Two of these upright boards a year flank a robot's forward flame sensors and keep side light off them. Each stands on a radial line, 22.5° to one side of straight ahead. Radii are from the tower's axis, heights from the deck's top, in mm.

- Deck: 6 thick, rim at radius 105, through slots 16.6 × 3.2 centred at radius 49 and 75.
- Cap: underside at 352, 4 thick, 148 across, one such slot at radius 49.
- Three shelves, 3 thick, slope down to the front at 10°. Their tongues pass through this board from radius 45 to 57, with mid-heights 90.3, 172.3 and 254.3.
- Other boards are glued to its faces.
- Inward it may reach radius 30.
- Load: about 15 N down, its share of 100 N on the top.

A light shield this tall wants a thin, flat sheet, so it is routed from 3 mm plywood, which also fits the 3.2 mm slots. It runs from radius 32 to 102, just inside the deck's rim. Even standing alone it would buckle only at about 75 N, five times its share.

Two tongues 14 mm wide go down through the deck. The cap gets only the inner one, because the outer would run past the cap's edge at radius 74. Reliefs of 1.3 mm radius at the tongues' roots let the shoulders sit flat.

The shelf slots lean 9.3 degrees, not 10, since the shelf's slope is met at an angle: tan 10° × cos 22.5°. They measure 15.6 × 3.3 mm, which gives the 3 mm tongues a little play for glue and for the angled entry.

CAD program (CadQuery, mm):

```python
"""Vane."""

from math import atan, cos, degrees, radians, tan
import cadquery as cq

THICK, MEDIUM, THIN = 6, 4, 3
FIT = 0.2  # gap across a mortise, over the sheet's measured thickness
RELIEF = 1.3  # radius in the corners of mortises and at the roots of tenons
LOWER_Z, DECK_GAP = 7, 71
LOWER_TOP = LOWER_Z + THICK
UPPER_Z = LOWER_TOP + DECK_GAP
TOWER_Z, TOWER_H = UPPER_Z + THICK, 352
VANE_ANGLE, VANE_IN, VANE_OUT = 22.5, 32, 102
VANE_TENONS = [(42, 56), (68, 82)]
BAY_FRONT = 94
SHELF_Z, SHELF_PITCH, SHELVES, SHELF_SLOPE = 170.5, 82, 3, 10
SHELF_TENON = (45, 57)  # along the vane


def tenon(profile, start, end, root, length):
    """Draw a tenon in an anticlockwise outline. The cutter's reliefs lie in its flanks, inside the mortise."""
    out = -1 if start < end else 1
    relief, tip = root + out * 2 * RELIEF, root + out * length
    return (
        profile.lineTo(start, root)
        .sagittaArc((start, relief), RELIEF)
        .lineTo(start, tip)
        .lineTo(end, tip)
        .lineTo(end, relief)
        .sagittaArc((end, root), RELIEF)
    )


def tower_board(start, end, lower, upper):
    """Outline of a board that stands between the upper deck and the cap."""
    profile = cq.Workplane("XY").moveTo(start, 0)
    for a, b in lower:
        profile = tenon(profile, a, b, 0, THICK)
    profile = profile.lineTo(end, 0).lineTo(end, TOWER_H)
    for a, b in upper[::-1]:
        profile = tenon(profile, b, a, TOWER_H, MEDIUM)
    return profile.lineTo(start, TOWER_H).close()


middle = sum(SHELF_TENON) / 2
rise = tan(radians(SHELF_SLOPE))
height = SHELF_Z - TOWER_Z + THIN / 2 / cos(radians(SHELF_SLOPE)) + (BAY_FRONT - middle * cos(radians(VANE_ANGLE))) * rise
slant = -degrees(atan(rise * cos(radians(VANE_ANGLE))))

mortises = (
    cq.Sketch()
    .push([(middle, height + k * SHELF_PITCH) for k in range(SHELVES)])
    .rect(SHELF_TENON[1] - SHELF_TENON[0] + 2 * RELIEF + 1, THIN + 1.5 * FIT, angle=slant)
    .reset()
    .vertices()
    .fillet(RELIEF)
)

vane = (
    tower_board(VANE_IN, VANE_OUT, VANE_TENONS, VANE_TENONS[:1])
    .extrude(THIN)
    .cut(cq.Workplane("XY").placeSketch(mortises).extrude(THIN))
)

result = vane
```
